We need the part that ends the swing of a palletizing robot's frame. It rocks on a 20 mm pivot in a pocket of the base, so that the frame can make a whole turn before it is stopped.

Take the pivot as datum. The pocket is 46 wide along the pivot, with a 4 mm rubber washer on each side squeezed to 3. Its walls stand 56 to either side, opening to 63 at the lip, 52 above. The floor is 70 below. The frame's dog is 56 wide, sweeps past at 352 mm radius with its underside 228 above the pivot, and has a ceiling 302 above. Rocked 18 degrees, the part must clear a dog centred over the pivot.

The drive can press with 22 kN. A crash brings 9.4 kJ; the part may then bend and be replaced, but the pivot must still draw out. We build 400 a year.

Since a crash may spend this part, I want cheap, tough steel that bends: 40 mm S355 plate, plasma-cut, with one drilled hole. The 40 fills the pocket between the squeezed washers.

It bends the strong way. At the lip it is 86 wide, so 22 kN on a lever of at most 225 mm gives 5 kN m and about 100 MPa. Its plastic moment is 40 × 86² / 4 × 345 = 25.5 kN m, and 9.4 kJ then takes about 21 degrees of bending.

The heel is 94 wide and bears on the pocket wall while the flank bears on the lip. The hole is 21 for the 20 mm pivot, so the pocket takes the blow and the pivot stays straight enough to draw.

Above a 67 mm waist the head flares to 96. Each flank slopes out by about 15 degrees, so with the pin rocked 18 it stands nearly upright and meets the dog almost flat.

CAD program (CadQuery, mm):

```python
"""Stop pin, lying flat: the pivot's axis is z, and y points up as the pin stands in its pocket."""

import math
import cadquery as cq

STOP_THICK = 40
STOP_PIVOT = (20, 120)


def outline(*corners):
    """A closed profile through corners (u, v, radius)."""
    points = [cq.Vector(u, v) for u, v, _ in corners]
    profile = cq.Workplane("XY")
    for k, (p, (_, _, r)) in enumerate(zip(points, corners)):
        a = (points[k - 1] - p).normalized()
        b = (points[(k + 1) % len(points)] - p).normalized()
        half = math.acos(a.dot(b)) / 2
        start = p + a * (r / math.tan(half))
        middle = p + (a + b).normalized() * (r / math.sin(half) - r)
        end = p + b * (r / math.tan(half))
        profile = profile.lineTo(start.x, start.y) if k else profile.moveTo(start.x, start.y)
        profile = profile.threePointArc((middle.x, middle.y), (end.x, end.y))
    return profile.close()


STOP_FLANK = [(40, -55, 4), (47, -35, 20), (42, 75, 100), (32, 215, 150), (48, 276, 6), (48, 290, 6)]

result = (
    outline(*[(s * u, v, r) for s in (1, -1) for u, v, r in STOP_FLANK[::s]])
    .extrude(STOP_THICK)
    .faces(">Z")
    .workplane(origin=(0, 0, 0))
    .hole(STOP_PIVOT[0] + 1)
)
```
